Design the cheek of a handcuff case on the side where the key enters. It carries one fixed arm, from the lock round the wrist to the bow's pivot.

Datum: pivot centre, +y to the chain, +x to the arm; angles clockwise from +y.
- Pivot shank 4.0 mm. Rivets 2.5 mm at (±7.4, 78.7) and (±22.5, 63.8). Pawl pin 2.5 mm at (15.6, 66.1).
- Key axis (-16.4, 68.1): barrel 3.4 mm, bit 1.2 mm thick, reach 3.5 mm. Lock parts lie above it and to its +x side.
- Next layer: 4.3 mm thick. In it swings a 4.0 mm bow, entering near -24°, with a groove 3 mm wide and 1.4 mm deep at radius 59.6. This plate must hold that groove against 1,400 N toward the pivot.
- Swivel head: 5.7 mm across, y = 77.4 to 79.4, centred in that layer. Its collar starts at y = 82.4.

Keep 50 mm clear between the 6.3 mm radius hub and the case. The arm carries 950 N. Outdoor use; 100,000 a year.

The arm sets the section. It leans, so its middle stands 6.9 + 30.6 = 37.5 mm from the line of pull through the pivot. At 2.5 mm thick and 9.2 mm wide, it sees 950 × 37.5 / 32.8 = 1,090 MPa in bending; its curve and the direct pull bring the inner edge to about 1,250 MPa. I use 16MnCr5, blanked and coined, then case hardened to 55 HRC with its core quenched, and nickel plated. The peak lies in the case, whose tensile strength at 55 HRC is about 2,000 MPa.

A rib 2.5 mm wide and 1.2 mm high is pressed up into the bow's groove, leaving a pit outside. It runs from -13° to 5° and has a ramp toward the mouth. The plate's edge bulges to 3 mm from the rib's middle, which still leaves 50.3 mm for the wrist.

Round holes are 0.1 mm over their pins, so the smallest, 2.6 mm, is wider than the sheet is thick. The keyway points away from the lock parts, so the key drops in before it touches them. A 1 mm ramp at the mouth leads the bow in, and a shallow dish clears the swivel's head. Outer edges are rounded to R1 for the wrist.

The part in CadQuery (millimetres):

```python
"""Keyhole plate."""

import math
import cadquery as cq

PLATE_T = 2.5
SPACER_T = 4.3
EDGE_R = 1  # coined on the bow's edges and the plates' outer ones
EDGE_BREAK = 0.4  # coined on the plates' burr side, toward the bow, and tumbled round
PLAY = 0.1
BOSS_R = 6.3
THROAT_R = 58.3  # the case's inner edge, about the pivot
ARM_W = 9.2
ARM_LEAN = 12.4
CASE_TOP = 82.2
CASE_SIDE = [((8.5, CASE_TOP), 6), ((14, 78.8), 15), ((23.5, 76.6), 3.5)]  # corners and their radii, mirrored
CASE_FOOT = (27.4, 50)  # the sides slope toward this point
MOUTH_R = 4
MOUTH, MOUTH_RAMP = -24.5, (4, 1)  # where the bow enters, and the length and depth of the ramp that leads it in
ROOT_BLEND = 12
BOSS_BLEND = 14
RIVETS = [(side * x, y) for x, y in ((7.4, 78.7), (22.5, 63.8)) for side in (-1, 1)]
POST_AT = (-16.4, 68.1)
PAWL_AT = (15.6, 66.1)
RIVET_D = 2.5
PIVOT_D = 4
PIN_D = 2.5
BOW_W = 8.2
TRACK_R = 64.7  # outer edge of the bow's track, where the ramps' wedges start
GUIDE_R, GUIDE_ANGLES = 59.6, (-13, 5)  # at every notch this rib is in the bow's groove and keeps the teeth from being pulled apart
GUIDE_W, GUIDE_H, GUIDE_RAMP = 2.5, 1.2, (2, 0.5)  # pressed up from the keyhole plate, with a ramp toward the mouth
GUIDE_EDGE, GUIDE_BLEND = 3, 6  # the plate's edge keeps this far from the rib's middle
NECK_L = 2.8
POCKET_L = 2.4
DISH_D = 6
POCKET_Y = CASE_TOP - NECK_L - POCKET_L / 2 + PLAY
BARREL_D = 3.4  # the common cuff key
BIT_R = 3.5
KEYWAY_W, KEYWAY_ANGLE = 1.7, 200
KEY_ROOM = BIT_R + 0.3


def polar(r, angle):
    return cq.Vector(r * math.sin(math.radians(angle)), r * math.cos(math.radians(angle)))


def toward(start, end, distance):
    return start + (end - start).normalized() * distance


def triangle_angle(a, b, c):
    """The angle between sides a and b, opposite c."""
    return math.degrees(math.acos((a**2 + b**2 - c**2) / (2 * a * b)))


def side_blend(centre, reach, offset):
    """The middle of an arc that touches the case's right side, and the point where it does.

    The middle lies this far from centre, and offset outward from the side."""
    foot = cq.Vector(*CASE_FOOT)
    along = (cq.Vector(*CASE_SIDE[-1][0]) - foot).normalized()
    out = cq.Vector(along.y, -along.x)
    start = foot + out * offset - centre
    b = start.dot(along)
    middle = centre + start + along * (math.sqrt(b**2 - start.dot(start) + reach**2) - b)
    return middle, middle - out * offset


def lead_in(angle, length, depth, z):
    """A wedge across the bow's track, in the face at height z: so deep at this angle, it runs out that much further clockwise."""
    plane = cq.Plane(
        origin=polar(TRACK_R, angle) + cq.Vector(0, 0, z),
        xDir=polar(1, angle + 90),
        normal=polar(-1, angle),
    )
    return (
        cq.Workplane(plane)
        .polyline([(length, 0), (-length, 2 * depth), (-length, -2 * depth)])
        .close()
        .extrude(2 * BOW_W)
    )


def guide(width, height):
    first, last = GUIDE_ANGLES
    inner, outer = GUIDE_R - width / 2, GUIDE_R + width / 2
    start = polar(outer, first)
    return (
        cq.Workplane("XY")
        .moveTo(start.x, start.y)
        .threePointArc(polar(outer, (first + last) / 2), polar(outer, last))
        .tangentArcPoint(polar(inner, last), relative=False)
        .tangentArcPoint(polar(inner, first), relative=False)
        .tangentArcPoint(start, relative=False)
        .close()
        .extrude(height)
    )


def keyhole_plate_blank():
    pivot = cq.Vector(0, 0)
    r = (THROAT_R - BOSS_R) / 2
    centre = polar(BOSS_R + r, ARM_LEAN)
    arm_r = r + ARM_W

    mouth, mouth_side = (cq.Vector(-p.x, p.y) for p in side_blend(pivot, THROAT_R + MOUTH_R, -MOUTH_R))
    root, root_side = side_blend(centre, arm_r + ROOT_BLEND, ROOT_BLEND)
    boss_angle = ARM_LEAN + triangle_angle(BOSS_R + BOSS_BLEND, BOSS_R + r, arm_r + BOSS_BLEND)
    boss = polar(BOSS_R + BOSS_BLEND, boss_angle)

    first, last = GUIDE_ANGLES
    guide_turn = triangle_angle(THROAT_R - GUIDE_BLEND, GUIDE_R, GUIDE_EDGE + GUIDE_BLEND)
    guide_first = polar(THROAT_R - GUIDE_BLEND, first - guide_turn)
    guide_last = polar(THROAT_R - GUIDE_BLEND, last + guide_turn)

    # the case
    outline = cq.Workplane("XY").moveTo(mouth_side.x, mouth_side.y)
    for (x, y), _ in reversed(CASE_SIDE):
        outline = outline.lineTo(-x, y)
    for (x, y), _ in CASE_SIDE:
        outline = outline.lineTo(x, y)
    outline = outline.lineTo(root_side.x, root_side.y)

    for point in (
        # the arm and the boss
        toward(centre, root, arm_r),
        toward(centre, boss, arm_r),
        polar(BOSS_R, boss_angle),
        polar(BOSS_R, ARM_LEAN),
        # the wrist's room and the open side
        polar(THROAT_R, ARM_LEAN),
        polar(THROAT_R, last + guide_turn),
        toward(polar(GUIDE_R, last), guide_last, GUIDE_EDGE),
        polar(GUIDE_R - GUIDE_EDGE, last),
        polar(GUIDE_R - GUIDE_EDGE, first),
        toward(polar(GUIDE_R, first), guide_first, GUIDE_EDGE),
        polar(THROAT_R, first - guide_turn),
        toward(pivot, mouth, THROAT_R),
        mouth_side,
    ):
        outline = outline.tangentArcPoint(point, relative=False)
    blank = outline.close().extrude(PLATE_T)

    for (x, y), radius in CASE_SIDE:
        for side in (-1, 1):
            corner = cq.selectors.NearestToPointSelector((side * x, y, PLATE_T / 2))
            blank = blank.edges("|Z").edges(corner).fillet(radius)
    return blank


def coined_keyhole_plate():
    plate = keyhole_plate_blank()
    plate = plate.faces(">Z").edges().chamfer(EDGE_BREAK)
    plate = plate.faces("<Z").edges().fillet(EDGE_R)
    plate = plate.cut(lead_in(MOUTH, *MOUTH_RAMP, PLATE_T))
    dish = (  # dish for the swivel's head
        cq.Workplane("XZ", origin=(0, POCKET_Y, PLATE_T + SPACER_T / 2))
        .circle(DISH_D / 2)
        .extrude(POCKET_L / 2, both=True)
    )
    return (
        plate.cut(dish)
        .union(guide(GUIDE_W, PLATE_T + GUIDE_H))  # the rib, and the pit that it leaves outside
        .cut(guide(GUIDE_W, GUIDE_H))
        .cut(lead_in(GUIDE_ANGLES[0] - 1, *GUIDE_RAMP, PLATE_T + GUIDE_H))
    )


def keyhole_plate_holes():
    keyway = (  # takes the barrel and bit of the common cuff key
        cq.Workplane("XY")
        .center(KEY_ROOM / 2, 0)
        .rect(KEY_ROOM, KEYWAY_W)
        .extrude(PLATE_T)
        .edges("|Z and >X")
        .fillet(0.5)
        .union(cq.Workplane("XY").circle(BARREL_D / 2 + 2 * PLAY).extrude(PLATE_T))
        .rotate((0, 0, 0), (0, 0, 1), KEYWAY_ANGLE)
        .translate((*POST_AT, 0))
    )
    return (
        cq.Workplane("XY")
        .circle((PIVOT_D + PLAY) / 2)
        .extrude(PLATE_T)
        .union(cq.Workplane("XY").pushPoints(RIVETS).circle((RIVET_D + PLAY) / 2).extrude(PLATE_T))
        .union(cq.Workplane("XY").pushPoints([PAWL_AT]).circle((PIN_D + PLAY) / 2).extrude(PLATE_T))
        .union(keyway)
    )


plate = coined_keyhole_plate()
holes = keyhole_plate_holes()

result = plate.cut(holes)
```
